Forty times a year we need the yoke that holds a sun tracker's tilting probe, outdoors. Measure from the middle of its underside. A collar below has a 40 mm spigot 11 high, six M5 (from 30°) and a dowel (0°) on 56. The tilt axis lies 143 up; the probe is 100 wide; its body sweeps a 106 radius, and its tube reaches 188 from the axis but tilts no lower than 35° under level. On each side a bearing carrier (spigot 68, four M4 on 76) seats 67 out, a seal disc (97 × 4, four M3 on 90) sits 55 out facing the probe, and a cover closes the side 84.5 out. On the right a worm bracket also seats 67 out, its worm 48 under the axis; on the left, a circuit board with M3 holes at 68 × 44, and an M4 post for the probe's leads, 37 behind the axis and 31 under it. Two 2.5 mm leads run from the spigot into the left side, and one from there into the right, under a screwed floor plate 95 wide. Condensation must drain, through a brass M5 breather pin screwed in from below. A hand may push 100 N, 188 from the axis.

Both bearing bores must share one axis and the leads must stay dry, so I mill the yoke from one block of 6061, 169 × 124 × 196, with no joints in it. The gap is 110 wide and its floor 27 up, which leaves 10 mm under the sweeping probe.

Each arm is a tray open to the outside. It is 12 thick round the bearing and 4 below it, with a 6 mm rim, 7.5 at its foot, that stiffens it and takes the cover's screws. The sideways push bends the fixed-bearing arm with 100 × 116 = 11.6 N m, only about 4 MPa at the floor.

A 68 × 102 channel in the floor takes the leads, and 32 × 12 slots pass them into the arms. An O-ring groove runs round the channel. The drain's sill lies below the channel's floor, and the spigot stands 4 above it, so water leaves by the drain and not down the middle. I raise the trays' floors to 7.5, over the slots' sills at 7 and the drain's at 6.3: at the rim's plain 6, the right arm would keep up to 1 mm of water, about 2.6 cm³. The slots are milled from outside, and their cutter takes 0.5 mm off both floors on its way in. The drain cuts 1.2 mm into the left one, so it is drilled before that tray is milled. Both tracks stay above the 6 mm of rim on which the cover seals. Pocket corners of 6.5 suit a 12 mm cutter, but the 9 mm between the board's upper bosses and the bearing pad, and the 10.5 mm that the raised floor leaves under the lower ones, need an 8 mm one.

CAD program (build123d, mm):

```python
"""Fork."""

import math
from build123d import *

PITCH = {2: 0.4, 2.5: 0.45, 3: 0.5, 4: 0.7, 5: 0.8, 8: 1.25}
CLEAR = {2: 2.3, 2.5: 2.9, 3: 3.4, 4: 4.5, 5: 5.5}
SLIP = 0.04  # the collar dowel's hole is this much over the dowel
LEAD = 0.5  # the loop post's thread is this much deeper than its stud
THICK_GROOVE_W = 3
THICK_GROOVE_DEEP = 1.5
DOWEL_D = 3
DOWEL_IN = 4
TIGHT = 0.02  # a pin's hole is reamed this much under
COLLAR_SPIGOT_D = 40
FORK_BOLT_R = 28
WORM_MODULE = 1
WORM_D = 16
AZ_TEETH = 96
EL_TEETH = 80
BRACKET_SCREW_Y, BRACKET_SCREW_Z, BRACKET_DOWEL_Z, BRACKET_THREAD = -13, 17, 9, 7.6
AZ_CENTRES, EL_CENTRES = ((WORM_MODULE * teeth + WORM_D) / 2 for teeth in (AZ_TEETH, EL_TEETH))
FORK_W = 169
FORK_DEPTH = 124
FORK_GAP = 110
FORK_GAP_R = 7.5
FORK_FLOOR, FORK_CROWN, FORK_AXIS = 27, 134, 143  # over its underside: floor, middle of the round top, elevation axis
FLOOR_W = 95
FLOOR_T = 2
FLOOR_STEP_W = 83
FLOOR_STEP_T = 1.5
FLOOR_SCREWS = [(x, y) for x in (-44.5, 44.5) for y in (-59, -19.5, 19.5, 59)] + [(x, y) for x in (-35.5, 0, 35.5) for y in (-59, 59)]
FORK_RIM, FORK_POCKET_R, ARM_PAD, ARM_WEB, ARM_PAD_FROM, ARM_BORE = 6, 6.5, 67, 59, {1: 74, -1: 79}, 68
CHANNEL_W, CHANNEL_L, CHANNEL_FLOOR, PASSAGE_W, PASSAGE_H = 68, 102, 7, 32, 12
TRAY_FLOOR = 7.5  # in both arms, over the sills of the passages and of the drain
FLOOR_RELIEF = 0.3  # the plate bears on one level only; its step stands so far clear of the fork's
FLOOR_PAD_D = 3.8
FLOOR_SEAL = (75, 109, 10)  # middle of the O-ring's groove: width, length, corner
ARM_BOARD_Z, ARM_BOSS_D = 44, 8
VENT_AT = (-43, -49)
VENT_M = 5
VENT_THREAD = 6.5
DRAIN_D, DRAIN_Z, DRAIN_END = 5, 8.8, 30  # its sill lies under the channel's floor
COVER_SCREW_IN, COVER_SCREW_PITCH = 2.4, 44
DISC_SCREW_R = 45
DISC_SCREW_ANGLES = (20, 160, 200, 340)
CARRIER_SCREW_R, CARRIER_SCREW_ANGLES = 38, (55, 125, 235, 305)
BOARD_HOLES = [(x, y) for x in (-34, 34) for y in (-22, 22)]
LOOP_POST_AT = (-37, -31)
LOOP_POST_M = 4
LOOP_POST_STUD = 8
UP, DOWN = (Align.CENTER, Align.CENTER, Align.MIN), (Align.CENTER, Align.CENTER, Align.MAX)


def polar(radius, angle):
    return radius * math.cos(math.radians(angle)), radius * math.sin(math.radians(angle))


def circle_of(radius, count, first=0):
    return [polar(radius, first + k * 360 / count) for k in range(count)]


def side(way, x, z=0):
    """The face at x that looks right (1) or left (-1), with its y upward."""
    return Plane((way * x, 0, z), x_dir=(0, way, 0), z_dir=(way, 0, 0))


def under(z):
    """A face at z that looks down."""
    return Pos(0, 0, z) * Rot(180, 0, 0)


def hole(diameter, depth):
    Cylinder(diameter / 2, depth, align=DOWN, mode=Mode.SUBTRACT)


def tapped(size, depth):
    """A blind thread, with its core hole two pitches deeper."""
    hole(size, depth)
    hole(size - PITCH[size], depth + 2 * PITCH[size])


def dowel_hole(depth):
    """A blind reamed hole, with its pilot running on."""
    hole(DOWEL_D - TIGHT, depth)
    hole(DOWEL_D - 0.2, depth + 0.6)


BRACKET_SCREWS = [(way * BRACKET_SCREW_Z, BRACKET_SCREW_Y) for way in (-1, 1)]  # on the face that carries it, from the worm's middle
BRACKET_DOWELS = [(way * BRACKET_DOWEL_Z, BRACKET_SCREW_Y) for way in (-1, 1)]


def bracket_seat(shim=0):
    with Locations(*BRACKET_SCREWS):
        tapped(4, BRACKET_THREAD - shim)
    with Locations(*BRACKET_DOWELS):
        dowel_hole(DOWEL_IN)


FORK_BOLTS, FORK_DOWEL = circle_of(FORK_BOLT_R, 6, 30), polar(FORK_BOLT_R, 0)
COVER_SCREW_R = FORK_DEPTH / 2 - COVER_SCREW_IN
COVER_SCREWS = ([polar(COVER_SCREW_R, angle) for angle in (45, 90, 135)] + [(x * COVER_SCREW_R, -k * COVER_SCREW_PITCH) for x in (-1, 1) for k in range(3)]
                + [(x * COVER_SCREW_R, COVER_SCREW_IN - FORK_CROWN) for x in (-1, 0, 1)])  # from the middle of the round top
CARRIER_SCREWS = [polar(CARRIER_SCREW_R, angle) for angle in CARRIER_SCREW_ANGLES]
DISC_SCREWS = [polar(DISC_SCREW_R, angle) for angle in DISC_SCREW_ANGLES]
FLOOR_SEAT, PASSAGE_Z = FORK_FLOOR - FLOOR_T - FLOOR_STEP_T, CHANNEL_FLOOR + PASSAGE_H / 2
FLOOR_PADS, FLOOR_GROOVE_DEEP = [(x, y) for x, y in FLOOR_SCREWS if abs(x) < FLOOR_STEP_W / 2], THICK_GROOVE_DEEP - FLOOR_RELIEF


def arm_outline(inset=0, corner=0, below=0):
    """An arm seen from the side, about the middle of its round top."""
    radius = FORK_DEPTH / 2 - inset
    with BuildSketch() as outline:
        Circle(radius)
        Rectangle(2 * radius, FORK_CROWN - inset + below, align=(Align.CENTER, Align.MAX))
        if corner:
            fillet(outline.vertices().group_by(Axis.Y)[0], corner)
    return outline.sketch


def floor_seal_line(out=0):
    """The middle of the floor's O-ring groove, or a line so far outside it."""
    width, length, corner = FLOOR_SEAL
    with BuildSketch() as outline:
        RectangleRounded(width + 2 * out, length + 2 * out, corner + out)
    return outline.sketch


with BuildPart() as fork:
    extrude(side(1, 0, FORK_CROWN) * arm_outline(), FORK_W / 2, both=True)
    with BuildSketch(Plane.XZ) as gap:
        with Locations((0, FORK_FLOOR)):
            Rectangle(FORK_GAP, 2 * FORK_AXIS, align=(Align.CENTER, Align.MIN))
        fillet(gap.vertices().group_by(Axis.Y)[0], FORK_GAP_R)
        for width, z in ((FLOOR_W, FORK_FLOOR - FLOOR_T), (FLOOR_STEP_W, FLOOR_SEAT)):
            with Locations((0, z)):
                Rectangle(width, FORK_FLOOR, align=(Align.CENTER, Align.MIN))
    extrude(amount=FORK_DEPTH, both=True, mode=Mode.SUBTRACT)
    with BuildSketch(Plane.XY.offset(CHANNEL_FLOOR)):
        RectangleRounded(CHANNEL_W, CHANNEL_L, FORK_POCKET_R)
    extrude(amount=FORK_FLOOR, mode=Mode.SUBTRACT)
    extrude(Pos(0, 0, FLOOR_SEAT) * (floor_seal_line(THICK_GROOVE_W / 2) - floor_seal_line(-THICK_GROOVE_W / 2)), -FLOOR_GROOVE_DEEP, mode=Mode.SUBTRACT)
    with Locations(*[(x, y, FLOOR_SEAT) for x, y in FLOOR_PADS]):
        Cylinder(FLOOR_PAD_D / 2, FLOOR_STEP_T, align=UP)
    for way in (1, -1):
        extrude(side(way, ARM_PAD, FORK_CROWN) * arm_outline(FORK_RIM, FORK_POCKET_R, FORK_RIM - TRAY_FLOOR), FORK_W, mode=Mode.SUBTRACT)
        with BuildSketch(side(way, ARM_WEB)):  # the web is thin below the bearing pad
            with Locations((0, TRAY_FLOOR)):
                RectangleRounded(FORK_DEPTH - 2 * FORK_RIM, ARM_PAD_FROM[way] - TRAY_FLOOR, FORK_POCKET_R, align=(Align.CENTER, Align.MIN))
            if way < 0:
                with Locations(*[(x, ARM_BOARD_Z + y) for x, y in BOARD_HOLES]):
                    Circle(ARM_BOSS_D / 2, mode=Mode.SUBTRACT)
        extrude(amount=FORK_W, mode=Mode.SUBTRACT)
        with BuildSketch(side(way, FORK_W / 2, PASSAGE_Z)):  # milled from outside, a little into the tray's floor
            SlotOverall(PASSAGE_W, PASSAGE_H)
        extrude(amount=CHANNEL_W / 2 - FORK_W / 2 - 1, mode=Mode.SUBTRACT)
        with Locations(side(way, FORK_W / 2, FORK_CROWN)):
            with Locations(*COVER_SCREWS):
                tapped(2, 6.5)
        with Locations(side(way, ARM_PAD, FORK_AXIS)):
            hole(ARM_BORE, ARM_PAD - FORK_GAP / 2)
            with Locations(*CARRIER_SCREWS):
                tapped(4, 8.2)
            with Locations(*DISC_SCREWS):
                hole(CLEAR[3], ARM_PAD - FORK_GAP / 2)
    with Locations(side(1, ARM_PAD, FORK_AXIS - EL_CENTRES)):
        bracket_seat()
    with Locations(side(-1, ARM_PAD, ARM_BOARD_Z)):
        with Locations(*BOARD_HOLES):
            tapped(3, 7.5)
    with Locations(side(-1, ARM_PAD, FORK_AXIS) * Pos(*LOOP_POST_AT)):
        tapped(LOOP_POST_M, LOOP_POST_STUD + LEAD)
    # drilled from outside, before the tray is milled
    with Locations(side(-1, FORK_W / 2, DRAIN_Z) * Pos(-VENT_AT[1], 0)):  # arms and channel drain and breathe through the brass pin
        hole(DRAIN_D, FORK_W / 2 - DRAIN_END)
    with Locations(Pos(*VENT_AT) * under(0)):
        hole(VENT_M, VENT_THREAD)
        hole(VENT_M - PITCH[VENT_M], DRAIN_Z)
    with Locations((0, 0, CHANNEL_FLOOR)):
        hole(COLLAR_SPIGOT_D, CHANNEL_FLOOR)
        with Locations(*FORK_BOLTS):
            hole(CLEAR[5], CHANNEL_FLOOR)
        with Locations(FORK_DOWEL):
            hole(DOWEL_D + SLIP, CHANNEL_FLOOR)
    with Locations(*[(x, y, FORK_FLOOR - FLOOR_T) for x, y in FLOOR_SCREWS]):
        tapped(2, 6.7)

result = fork.part
```
